Upper bearing for the output shaft of a micro steering servo, in a tower of glass-filled nylon.
- Journal: brass, 4.98 mm, swinging up to 90 degrees each way, greased once for life.
- At stall, for seconds: up to 60 N of side load, and a tilting moment of up to 0.3 N m from arm and gear.
- Below the bearing, a 5.7 mm collar on the shaft limits upward float. A stop lug level with the collar sweeps under the plastic and mustn't rub on it.
- Seat in the tower: 5.74 mm, 2.8 mm deep from below, ending in a shoulder with a 5.2 mm opening. The bearing must neither turn nor drop out.
- The works cost of the whole servo is 6 euros, at 50,000 a year.

The side load gives 60 / (5 x 2.7) = 4.4 MPa. The tilt adds up to 6 x 300 / (5 x 2.7²) = 49 MPa at the ends, but only for seconds, and the movement is slow. A plain bronze bush should stand that, with its wear to be tested, and costs less than a ball bearing. Brass on bare nylon would let the hole wear oval.

The bush is turned, and its bore is drilled and reamed in the same chucking, so bore and thrust face run true to each other. The bore is 5.0 mm, which gives 0.02 of play before pressing. The outside is 5.8 mm, knurled, and pressed in with 0.06 of grip. The nylon then squeezes the 0.4 mm wall with up to some 30 MPa. That is 30 x 5.8 / (2 x 0.4) = 218 MPa of hoop stress, which closes the bore by 218 / 110,000 x 5 = 0.01 mm. About 0.01 of play is left, enough for a greased shaft that turns slowly, but with little to spare: try a 4.985 mm plug gauge in the first pressed bushes, and ream the bore larger if it sticks.

It is 2.9 mm long in a seat of 2.8. The 0.1 mm that stands proud makes the collar meet bronze first and keeps the lug off the plastic. Small leads of 0.15 mm, one outside at the upper end and one in the bore at the thrust face, help the bush into the tower and the journal into the bush.

CAD program (FreeCAD, mm):

```python
"""Output bush. Its outside is knurled, which isn't drawn; it takes the side load and the tilt of gear and arm. Origin: the middle of the thrust face, its lower end"""

import FreeCAD as App
import Part
from FreeCAD import Vector

BUSH_BORE = 5
BUSH_D = 5.8
BUSH_L = 2.9
BUSH_LEAD = 0.15


def bore(shape, diameter, depth, lead):
    """Cuts a hole up from the origin: diameter at the mouth, with a lead-in. The bush's bore has no draft."""
    hole = Part.makeCylinder(diameter / 2, depth)
    mouth = Part.makeCone(diameter / 2 + lead, diameter / 2 - lead / 2, 1.5 * lead)
    return shape.cut(hole).cut(mouth)


bush = Part.makeCylinder(BUSH_D / 2, BUSH_L)
top = [e for e in bush.Edges if e.CenterOfMass.z > 0.9 * BUSH_L]
bush = bush.makeChamfer(BUSH_LEAD, top)
bush = bore(bush, BUSH_BORE, BUSH_L, BUSH_LEAD)

result = bush
Part.show(result)
```
